Each foot of a walking toy hangs on two of these hinge pins, 400,000 a year in all. The foot is an ABS moulding with a hollow tower; from its middle plane, the near outer wall spans 8.3 to 9.6 mm, the inner walls begin 4.1 mm either side at the front pin and 1.7 at the rear, all of them 1.3 thick, and the far outer wall is closed and begins at 8.3 mm; the holes are 2.96 mm. In the slot sits a greased acetal hub 8 mm long, or a link 3 mm thick, both bored 3.1 mm and rocking 5.7 degrees each way once a second; a child may force the foot with 40 N, and no pin may work its way out.

One pin should serve both hinges. At the front hub, 40 N bends it by 20 × (4.75 - 2) = 55 N mm. On 3 mm diameter that is 21 MPa, so hardened steel would be wasted. Low-carbon wire, cut and chamfered in a header, suits 400,000 a year.

The pin is 3 mm thick, which is a light press in the 2.96 mm holes and a free fit in the 3.1 mm bores. It is 17.5 mm long. It goes in until it stands on the far wall, and its other end then lies about 0.4 mm under the tower's face, out of reach of fingers.

A knurl at the end that goes in last bites into the near outer wall and keeps the pin from creeping. The rest stays smooth for hub and link. Chamfers of 0.3 mm lead it through the holes, and nickel plating keeps it from rusting.

CAD program (build123d, mm):

```python
"""Ankle pin, along x from its own middle, which lies 0.45 mm from the tower's middle plane, toward the near wall.
Knurled at the end that goes in last; the knurl isn't drawn"""

import math
from build123d import *

PIN_D = 3
ANKLE_PIN_L = 17.5


def spot(axis, u, v, d):
    """The point at d along an axis; u and v are the other two coordinates, in the order x, y, z."""
    return Vector({"x": (d, u, v), "y": (u, d, v), "z": (u, v, d)}[axis])


def rim(outline, axis, d, inset):
    """A closed outline of corners (u, v) or (u, v, radius), drawn in by inset."""
    points = [Vector(*p[:2]) for p in outline]
    hand = math.copysign(1, sum(a.cross(b).Z for a, b in zip(points, points[1:] + points[:1])))
    corners = []
    for k, p in enumerate(points):
        a, b = (p - points[k - 1]).normalized(), (points[(k + 1) % len(points)] - p).normalized()
        turn = math.atan2(a.cross(b).Z, a.dot(b))
        inward = Vector(-a.Y - b.Y, a.X + b.X).normalized() * hand
        p, bulge = p + inward * inset / math.cos(turn / 2), math.copysign(1, turn * hand)
        r = max(outline[k][2] - bulge * inset, 0.2) if len(outline[k]) > 2 else 0
        run = r * abs(math.tan(turn / 2))
        arc = (p - a * run, p + inward * bulge * r * (1 / math.cos(turn / 2) - 1), p + b * run)
        corners.append([spot(axis, q.X, q.Y, d) for q in (arc if r else [p])])
    edges = []
    for here, there in zip(corners, corners[1:] + corners[:1]):
        edges += [Edge.make_three_point_arc(*here)] if len(here) > 1 else []
        edges.append(Edge.make_line(here[-1], there[0]))
    return edges


def turned(profile, axis, at=(0, 0), wall=0):
    """A body of revolution from corners (radius, place along the axis) or (radius, place, corner radius), less wall all over."""
    section = Face(Wire(rim([(p[0] or -wall, *p[1:]) for p in profile], "y", 0, wall)))
    return Plane(spot(axis, *at, 0), x_dir=spot(axis, 0.8, 0.6, 0), z_dir=spot(axis, 0, 0, 1)).location * Solid.revolve(section, 360, Axis.Z)


def pin_profile(diameter, length):
    """The outline (radius, x) of a steel pin, chamfered at both ends."""
    r, x, c = diameter / 2, length / 2, diameter / 10
    return [(0, -x), (r - c, -x), (r, c - x), (r, x - c), (r - c, x), (0, x)]


with BuildPart() as pin:
    add(turned(pin_profile(PIN_D, ANKLE_PIN_L), "x"))

result = pin.part
```
